What we need is the top of a drone motor's rotor. It ties shaft, magnet can and propeller hub together at up to 8,200 rpm, with 0.65 N m and 27 N of lift. Heights in mm from the motor's mounting face.
- Shaft: 5.005 across, top end at 35, with a flat 2 from the axis from 30 upward.
- Upper bearing: top face at 20, inner ring 6.9 across. The outer ring stands still.
- Can: bore 48, outside 51, top edge at 24.5, bonded on.
- Stator windings: up to 22.5.
- Propeller hub: sits at 30, bore 12, four M3 screws on a 36 circle on the axes. It has four 11 mm air holes at radius 15.5, between the screws.
- Magnets leave 0.3 of air gap.
- The rotor must be balanced after assembly.
- 12,000 a year.

The magnets run 0.3 mm from the stator, so can and shaft must be concentric. I turn the can's spigot, 47.96 mm, and the shaft's bore in the same chucking from 6061 bar.

The bore is 4.98 mm, 0.025 mm tight on the shaft, and 15.5 mm long, three times the shaft's diameter, which keeps the bell square. A grub screw on the shaft's flat backs up the press fit. Below, the hub narrows to 6.7 mm, so that it touches the bearing's inner ring and never the outer.

The top is 5.5 mm thick. That gives the M3 screws nearly two diameters of thread and clears the windings by 2 mm. A boss of 11.96 mm centres the propeller hub. Four 11 mm holes line up with the hub's own, so air drawn through the motor can leave at the top. The recess inside the spigot has room for balancing putty.

CAD program (build123d, mm):

```python
"""Motor bell."""

import math
from build123d import *

SHAFT_D = 5
BEARING_W = 5
BEARING_Z = (2.5, 15)
CAN_D = 51
CAN_BORE = 48
CAN_Z = (6, 24.5)
BELL_TOP, BELL_BOSS, BELL_BOSS_H = 30, 12, 5.5
BELL_VENT_D, BELL_VENT_R = 11, 15.5
GRUB_Z = 32.7
HINGE_R = 18


def polar(radius, angle, start=(0, 0)):
    return start[0] + radius * math.cos(math.radians(angle)), start[1] + radius * math.sin(math.radians(angle))


def half_section(profile):
    """The face of (radius, z) corners that a round piece is revolved from; a corner with a third number is reached by an arc of that radius."""
    with BuildSketch(Plane.XZ, mode=Mode.PRIVATE) as sketch:
        with BuildLine():
            for a, b in zip(profile, profile[1:] + profile[:1]):
                RadiusArc(a[:2], b[:2], b[2]) if len(b) > 2 else Line(a[:2], b)
        make_face()
    return sketch.sketch


def rod(d, a, b):
    return Solid.make_cylinder(d / 2, math.dist(a, b), Plane(a, z_dir=Vector(b) - Vector(a)))


BELL_UNDER, BELL_BORE = BEARING_Z[1] + BEARING_W, SHAFT_D - 0.02  # pressed on the shaft
BELL_TOP_SIDE = [(CAN_D / 2, CAN_Z[1]), (CAN_D / 2, BELL_TOP - 3), (CAN_D / 2 - 3, BELL_TOP), (BELL_BOSS / 2 - 0.02, BELL_TOP),
                 (BELL_BOSS / 2 - 0.02, BELL_TOP + BELL_BOSS_H - 0.5), (BELL_BOSS / 2 - 0.52, BELL_TOP + BELL_BOSS_H)]
BELL_HUB = [(3.35, BELL_UNDER), (3.35, BELL_UNDER + 0.7), (6, CAN_Z[1] - 2.5), (6, CAN_Z[1])]  # it bears on the inner ring only
BELL_SPIGOT = [(CAN_BORE / 2 - 0.02, CAN_Z[1]), (CAN_BORE / 2 - 0.02, CAN_Z[1] - 2.2), (CAN_BORE / 2 - 0.32, CAN_Z[1] - 2.5)]
BELL_RECESS = CAN_BORE / 2 - 1.5
HUB_SCREWS = [polar(HINGE_R, 90 * k) for k in range(4)]
BELL_VENTS = [polar(BELL_VENT_R, 45 + 90 * k) for k in range(4)]

with BuildPart() as bell:
    revolve(half_section([(BELL_BORE / 2, BELL_UNDER), *BELL_HUB, (BELL_RECESS, CAN_Z[1]), (BELL_RECESS, CAN_Z[1] - 2.5), *BELL_SPIGOT[::-1], *BELL_TOP_SIDE, (BELL_BORE / 2, BELL_TOP + BELL_BOSS_H)]))
    with Locations(BELL_VENTS):
        Hole(BELL_VENT_D / 2)
    with Locations(HUB_SCREWS):
        Hole(1.5)
    add(rod(3, (0, 0, GRUB_Z), (BELL_BOSS, 0, GRUB_Z)), mode=Mode.SUBTRACT)

result = bell.part
```
